For the signal connector on a motor's rear cover we need the outer shell. It guards seven thin pins, guides the cable plug and takes the wear of plugging by hand.

Datum is the centre of the wire opening in the cover's raised pad, on the pad's surface. The pad is 22.6 × 13.4 mm, its middle 0.3 mm off the datum in Y; X is the long way, Z up. The pad has M1.6 threads at X ±8.8, Y 0 for the shell, and M2 threads at (−8.8, 3.9) and (8.8, −3.9), into which the plug is screwed through the shell.

The pins are held by a plastic block, 10 × 6 mm and 1.5 mm high, that lies 0.1 mm above the pad and must be trapped by the shell. Pin tips reach Z 5.4. A rubber ring, 0.9 mm wide and 1 mm high, runs on a 13 × 9 mm line with R2 corners.

The whole may stand 7.8 mm above the pad. Watertight to IP67, 20,000 pieces a year.

Space is the problem: pins, seal and four screws share a pad 22.6 mm long. That leaves 0.7 mm for the shroud's wall, which die-cast zinc fills well and which stands up to a plug knocked sideways. It is painted against the weather.

The base is 21.6 × 12 mm and 2.3 mm high. The shroud, 11 × 7 mm, rises to 6.3 mm, about 0.9 mm past the pin tips, so that a plug held askew meets metal first.

The pin block enters from below into a seat of 10.2 × 6.2 mm, 1.6 mm deep. The shroud's mouth is smaller than the block, and this ledge traps it; potting then seals the joint.

Round the seat runs a groove, 1.4 mm wide and 0.8 mm deep, which squeezes the 1 mm ring by a fifth. All four screw holes lie outside it. The fixing screws sit in recesses open to the ends, 1.5 mm above the pad. Mouth and outside are tapered, and the shell parts at its underside.

The model, in FreeCAD:

```python
"""Encoder socket."""

import math

import FreeCAD as App
import Part
from FreeCAD import Vector

CLEARANCE = {1.6: 1.8, 2: 2.3, 3: 3.4}
GLAND_W = 1.4
GLAND_DEEP = 0.8
SIGNAL_BASE, SIGNAL_BASE_R, SIGNAL_BASE_H = (21.6, 12), 1.2, 2.3
SIGNAL_SHROUD, SIGNAL_SHROUD_R, SIGNAL_SHROUD_H, SIGNAL_WALL = (11, 7), 1, 6.3, 0.7
SIGNAL_SCREW_PITCH, SIGNAL_SCREW_SEAT = 17.6, 1.5
INSERT = (10.2, 6.2)
INSERT_H = 1.5
INSERT_LIFT = 0.1  # keeps the insert off the pad, so that the screws squeeze the gasket
SIGNAL_GASKET = (13, 9, 2)
SOCKET_THREAD = 1.6
HEAD_POCKET_D = 3.4
PLUG_THREAD = 2  # the cable plug is screwed down, through this shell, into the two M2 threads of the cover's pad
SIGNAL_FIXINGS = [(side * SIGNAL_SCREW_PITCH / 2, 0) for side in (-1, 1)]
SIGNAL_PLUG_HOLES = [(side * SIGNAL_SCREW_PITCH / 2, -side * 3.9) for side in (-1, 1)]
MOULD_DRAFT = 1

UP = Vector(0, 0, 1)


def rounded_rectangle(long, wide, radius, z=0):
    x, y = long / 2 - radius, wide / 2 - radius
    return Part.Wire([
        Part.makeLine(Vector(-x, -y - radius, z), Vector(x, -y - radius, z)),
        Part.makeCircle(radius, Vector(x, -y, z), UP, 270, 360),
        Part.makeLine(Vector(x + radius, -y, z), Vector(x + radius, y, z)),
        Part.makeCircle(radius, Vector(x, y, z), UP, 0, 90),
        Part.makeLine(Vector(x, y + radius, z), Vector(-x, y + radius, z)),
        Part.makeCircle(radius, Vector(-x, y, z), UP, 90, 180),
        Part.makeLine(Vector(-x - radius, y, z), Vector(-x - radius, -y, z)),
        Part.makeCircle(radius, Vector(-x, -y, z), UP, 180, 270),
    ])


def drafted_block(long, wide, radius, z_start, z_end, draft):
    """Rounded block that narrows from z_start to z_end."""
    inset = abs(z_end - z_start) * math.tan(math.radians(draft))
    start = rounded_rectangle(long, wide, radius, z_start)
    end = rounded_rectangle(long - 2 * inset, wide - 2 * inset, radius - inset, z_end)
    return Part.makeLoft([start, end], True, True)


def gasket_face(size, width):
    long, wide, radius = size
    outer = Part.Face(rounded_rectangle(long + width, wide + width, radius + width / 2))
    inner = Part.Face(rounded_rectangle(long - width, wide - width, radius - width / 2))
    return outer.cut(inner)


base = drafted_block(*SIGNAL_BASE, SIGNAL_BASE_R, 0, SIGNAL_BASE_H, MOULD_DRAFT + 1)
shroud = drafted_block(*(size + 0.2 for size in SIGNAL_SHROUD), SIGNAL_SHROUD_R,
                       SIGNAL_BASE_H, SIGNAL_SHROUD_H, MOULD_DRAFT + 0.5)
socket = base.fuse(shroud).removeSplitter()

cavity = drafted_block(*(size - 2 * SIGNAL_WALL for size in SIGNAL_SHROUD), 0.6,
                       SIGNAL_SHROUD_H, INSERT_H, MOULD_DRAFT + 1.5)
socket = socket.cut(cavity)

# the insert's seat
seat = Part.Face(rounded_rectangle(*INSERT, 1)).extrude(UP * (INSERT_H + INSERT_LIFT))
socket = socket.cut(seat)
socket = socket.cut(gasket_face(SIGNAL_GASKET, GLAND_W).extrude(UP * GLAND_DEEP))

# screw head pockets, open at the ends of the base
pocket_h = SIGNAL_BASE_H - SIGNAL_SCREW_SEAT
pocket = Part.makeCylinder(HEAD_POCKET_D / 2, pocket_h, Vector(SIGNAL_SCREW_PITCH / 2, 0, SIGNAL_SCREW_SEAT))
pocket = pocket.fuse(Part.makeBox(HEAD_POCKET_D, HEAD_POCKET_D, pocket_h,
                                  Vector(SIGNAL_SCREW_PITCH / 2, -HEAD_POCKET_D / 2, SIGNAL_SCREW_SEAT)))
pocket = pocket.removeSplitter()
socket = socket.cut(pocket)
socket = socket.cut(pocket.rotated(Vector(0, 0, 0), UP, 180))

for thread, places in ((SOCKET_THREAD, SIGNAL_FIXINGS), (PLUG_THREAD, SIGNAL_PLUG_HOLES)):
    for x, y in places:
        socket = socket.cut(Part.makeCylinder(CLEARANCE[thread] / 2, SIGNAL_SHROUD_H + 2, Vector(x, y, -1)))

result = socket.removeSplitter()
Part.show(result)
```
